Our drone carries a box by its card handle, 1.3 mm thick, on two identical hooks that turn on a 6 mm shaft. With the shaft's axis as zero, the handle's edge rests 8.5 mm ahead and 31 mm below. Its notches are 14 mm wide. To let go, the hooks turn 86°, their lower ends moving back, while a fixed fence keeps the handle from following. The box must never be lifted on the way, and at the end nothing may be left under the handle.

A link drives one hook by an M3 shoulder screw, 12.5 mm behind the axis on a line 23° above level. The shaft has a flat for an M3 set screw, facing forward when the hooks are shut. Together the hooks carry 24 N at full thrust, outdoors. That makes 200 a year.

Release without lifting settles the finger's shape. Its top is an arc of 32.5 mm radius about the shaft, so it slides from under the handle at constant height. The seat is a short flat, about 2.4 mm between its fillets, and lies 0.4 mm above that arc. The handle therefore rests in place and steps down as the finger starts to move. The crest ends 27° past plumb when open, well behind the handle.

The profile is flat, so I mill it from 6061-T6, 12 mm thick to leave 1 mm a side in the notch. The shank is 5 mm deep. Even with all 24 N on one hook it sees less than 4 MPa, so strength doesn't set its size.

The hub is 13 mm across, with the set screw's hole in its front. A tail carries the link's M3 hole. Both hooks have it, so there is only one part to make and stock. Inner corners have 2.5 mm fillets, and the tip is rounded to spare the card.

The model, in build123d:

```python
"""Cargo hook. Flat in XY about its shaft, with the finger toward -x. The finger's top is an arc about the shaft, so it draws out without lifting the load, and ends 27 degrees past plumb."""

from math import asin, cos, degrees, hypot, radians, sin
from build123d import *

HOOK_W = 12
HOOK_HUB = 6.5
HOOK_SEAT = -31
HOOK_TIP = (-32, -17)
HOOK_BACK, HOOK_BOW = (0.5, -34.5), (-16, -35.5)  # the shank's back edge at its foot, and the middle of the underside
HOOK_THROAT = (-9.8, -4.5)  # the flat that the handle sits on, from finger to shank
HOOK_BORE = 6
TAIL = 12.5
TAIL_ANGLE = 23
EYE_R = 4
TAIL_AT = (TAIL * cos(radians(TAIL_ANGLE)), TAIL * sin(radians(TAIL_ANGLE)))


def polar(radius, angle, centre=(0, 0)):
    return (centre[0] + radius * cos(radians(angle)), centre[1] + radius * sin(radians(angle)))


UP = (Align.CENTER, Align.CENTER, Align.MIN)

(tip_x, tip_y), (toe, heel) = HOOK_TIP, [(x, HOOK_SEAT) for x in HOOK_THROAT]
sweep = hypot(*toe)
crest = polar(sweep, 180 - degrees(asin(tip_y / sweep)))
with BuildPart() as hook:
    with BuildSketch() as profile:
        with BuildLine():
            Polyline((tip_x, -25), HOOK_TIP, crest)
            ThreePointArc(crest, polar(sweep, 230), toe)
            Polyline(toe, heel, (heel[0], 0), (HOOK_BACK[0], 0), HOOK_BACK)
            ThreePointArc(HOOK_BACK, HOOK_BOW, (tip_x, -25))
        make_face()
        Circle(HOOK_HUB)
        with Locations(polar(TAIL / 2, TAIL_ANGLE)):  # the tail that the link pulls
            SlotCenterToCenter(TAIL, 2 * EYE_R, rotation=TAIL_ANGLE)
        inside = [toe, heel, (heel[0], -4.7), (HOOK_BACK[0], -HOOK_HUB), polar(HOOK_HUB, TAIL_ANGLE + 38), polar(HOOK_HUB, TAIL_ANGLE - 38), HOOK_BACK]
        fillet([profile.vertices().sort_by_distance(p)[0] for p in inside], 2.5)
        fillet([profile.vertices().sort_by_distance(p)[0] for p in (HOOK_TIP, crest, (tip_x, -25))], 1)
        Circle(HOOK_BORE / 2, mode=Mode.SUBTRACT)
        with Locations(TAIL_AT):
            Circle(3 / 2, mode=Mode.SUBTRACT)  # M3
    extrude(amount=HOOK_W)
    chamfer(hook.edges().filter_by(GeomType.CIRCLE).filter_by(lambda edge: abs(edge.radius - HOOK_BORE / 2) < 0.01), 0.3)
    with Locations(Plane((0, 0, HOOK_W / 2), z_dir=(-1, 0, 0))):
        Cylinder(3 / 2, 2 * HOOK_HUB, align=UP, mode=Mode.SUBTRACT)  # M3 set screw

result = hook.part
```
